A robot's hand is driven on one side by the bend reducer. Your part takes that reducer's turning case and passes its torque to the hand.

Datum: bend axis as y, the hand's direction as x, in mm.
- Reducer case: flange 208 across, its face at y −87; spigot 165 beyond it; twelve M8 threads on a 188 circle, first at 15°. The body ends at y −118 and must be enclosed.
- Hand: flat face at y −106, reaching x 170. Three M12 threads at x 153, z −23, 0 and 23; two 12 mm dowels at x 153, z ±43.
- Outside: M5 threads for a cable saddle at x 102, z 0, and for a stay at x 130, z −24.
- Underneath: a 6 mm hole, 8 deep, at x 0, y −100. A two-pin gauge enters it and its fellow in the wrist, at x 0, y −56, to set the joint's zero.

Torque 1.0 kN m, peak 2.5, both ways. Coolant splashes. One per arm, 20 arms a year.

A pot with an arm: the pot closes over the reducer, the arm reaches the hand. It is sand cast in ductile iron, which suits 20 a year and a torque that reverses, and is machined from both sides, with the gauge hole reamed from below.

The pot is 226 across. Its floor is 9 mm thick and lies 3 mm beyond the reducer's end. The 165 spigot centres the case, and twelve M8 screws go in from outside with their heads sunk by 9.

The arm narrows toward the hand and is 24 thick at its pad. On this side only the joint holds the hand, so it must pass the torque on as a couple. I let the two dowels take it, 86 apart: at peak 2,500/0.086 = 29 kN on each, or 29,070/113 = 257 MPa of shear. They must be hardened, and then shear only at over 700 MPa. The M12 screws only clamp. Spigot and dowels would fight over any error in position, so the dowel holes are finish-reamed with cheek and hand screwed together. Both pieces then stay a pair.

The model, in FreeCAD:

```python
"""Wrist cheek."""

import math
import FreeCAD as App
import Part
from FreeCAD import Vector

HAND = 215
PLAY = 0.06
LEAD_IN = 0.8
PITCH = {3: 0.5, 4: 0.7, 5: 0.8, 6: 1, 8: 1.25, 10: 1.5, 12: 1.75, 16: 2, 20: 2.5, 24: 3}
CLEAR = {3: 3.4, 4: 4.5, 5: 5.5, 6: 6.6, 8: 9, 10: 11, 12: 13.5, 16: 17.5, 20: 22}
DRILL_POINT = 140
Y, Z = Vector(0, 1, 0), Vector(0, 0, 1)


def polar(r, angle):
    return r * math.cos(math.radians(angle)), r * math.sin(math.radians(angle))


def circle_of(pcd, count, start=0):
    return [polar(pcd / 2, start + k * 360 / count) for k in range(count)]


def grid(us, vs):
    return [(u, v) for u in us for v in vs]


def upright_edges(shape):
    """The edges of a slab that run along y."""
    middle = (shape.BoundBox.YMin + shape.BoundBox.YMax) / 2
    return [e for e in shape.Edges if abs(e.CenterOfMass.y - middle) < 0.01]


def bores(at, spots, d, depth):
    """Flat-ended cylinders along +y from the level at."""
    return [Part.makeCylinder(d / 2, depth, Vector(x, at, z), Y) for x, z in spots]


def drilled(point, way, d, depth):
    """A blind hole with a drill point, running along way."""
    tip = d / 2 / math.tan(math.radians(DRILL_POINT / 2))
    hole = Part.makeCylinder(d / 2, depth, point, way)
    return hole.fuse(Part.makeCone(d / 2, 0, tip, point + way * depth, way))


def zero_mark(point, way):
    """One lies on each side of a joint. A two-pin gauge enters both at the joint's zero, where the encoder is set"""
    # starts 1 mm outside the round rim
    return drilled(point - way, way, 6, 8 + 1)


def tap_drill(d):
    return round(d - PITCH[d] + 0.001, 1)


def tapped(point, way, d, depth):
    thread = Part.makeCylinder(d / 2, depth, point, way)
    return thread.fuse(drilled(point, way, tap_drill(d), depth + 2 * PITCH[d]))


BEND_FLANGE, BEND_BACK, BEND_BODY = 208, 25, 165
BEND_CASE_HOLES = circle_of(188, 12, 15)
TURN_BACK = 24
BEND_FACE = -62
TURN_FACE = HAND - 20
BARREL_FACE = TURN_FACE - TURN_BACK
CHEEK_D, CHEEK_IN, CHEEK_PAD, CHEEK_OUT = 226, -72, -106, -130
CHEEK_SCREWS = grid((153,), (-23, 0, 23))
CHEEK_DOWELS = grid((153,), (-43, 43))
CHEEK_HALF = 55
CHEEK_SEAT = BEND_FACE - BEND_BACK


def wrist_cheek_body():
    disc = Part.makeCylinder(CHEEK_D / 2, CHEEK_IN - CHEEK_OUT, Vector(0, CHEEK_OUT, 0), Y)
    disc = disc.makeFillet(5, [e for e in disc.Edges if abs(e.CenterOfMass.y - CHEEK_OUT) < 0.01])

    end = BARREL_FACE - 1
    corners = [(50, 92), (end, CHEEK_HALF + 2), (end, -CHEEK_HALF - 2), (50, -92), (50, 92)]
    profile = Part.makePolygon([Vector(x, CHEEK_OUT, z) for x, z in corners])
    arm = Part.Face(profile).extrude(Y * (CHEEK_PAD - 3 - CHEEK_OUT))
    arm = arm.makeFillet(6, [e for e in upright_edges(arm) if e.CenterOfMass.x > end - 1])

    pad = Part.makeBox(BARREL_FACE - 3 - 136, 4, 2 * CHEEK_HALF, Vector(136, CHEEK_PAD - 4, -CHEEK_HALF))
    pad = pad.makeFillet(4, upright_edges(pad))

    floor = CHEEK_OUT + 9
    cavity = Part.makeCylinder((BEND_BODY + 5) / 2, CHEEK_SEAT - 13 - floor, Vector(0, floor, 0), Y)
    cavity = cavity.makeFillet(3, [e for e in cavity.Edges if abs(e.CenterOfMass.y - floor) < 0.01])

    return disc.multiFuse([arm, pad]).removeSplitter().cut(cavity)


seat_r = (BEND_BODY + PLAY) / 2
tools = [
    *bores(CHEEK_OUT, BEND_CASE_HOLES, CLEAR[8], CHEEK_IN - CHEEK_OUT + 4),
    *bores(CHEEK_OUT, BEND_CASE_HOLES, 15, 9),
    *bores(CHEEK_OUT, CHEEK_SCREWS, CLEAR[12], 29),
    *bores(CHEEK_OUT, CHEEK_SCREWS, 20, 12),
    *bores(CHEEK_OUT - 2, CHEEK_DOWELS, 12, CHEEK_PAD - CHEEK_OUT + 4),
    *bores(CHEEK_SEAT, [(0, 0)], BEND_FLANGE + 1, CHEEK_IN - CHEEK_SEAT),
    *bores(CHEEK_SEAT - 14, [(0, 0)], 2 * seat_r, 14),
    Part.makeCone(seat_r, seat_r + LEAD_IN, LEAD_IN, Vector(0, CHEEK_SEAT - LEAD_IN, 0), Y),
    zero_mark(Vector(0, -100, -113), Z),
    tapped(Vector(102, CHEEK_OUT, 0), Y, 5, 10),
    tapped(Vector(130, CHEEK_OUT, -24), Y, 5, 10),
]

cheek = wrist_cheek_body()
for tool in tools:
    cheek = cheek.cut(tool)

result = cheek.removeSplitter()
Part.show(result)
```
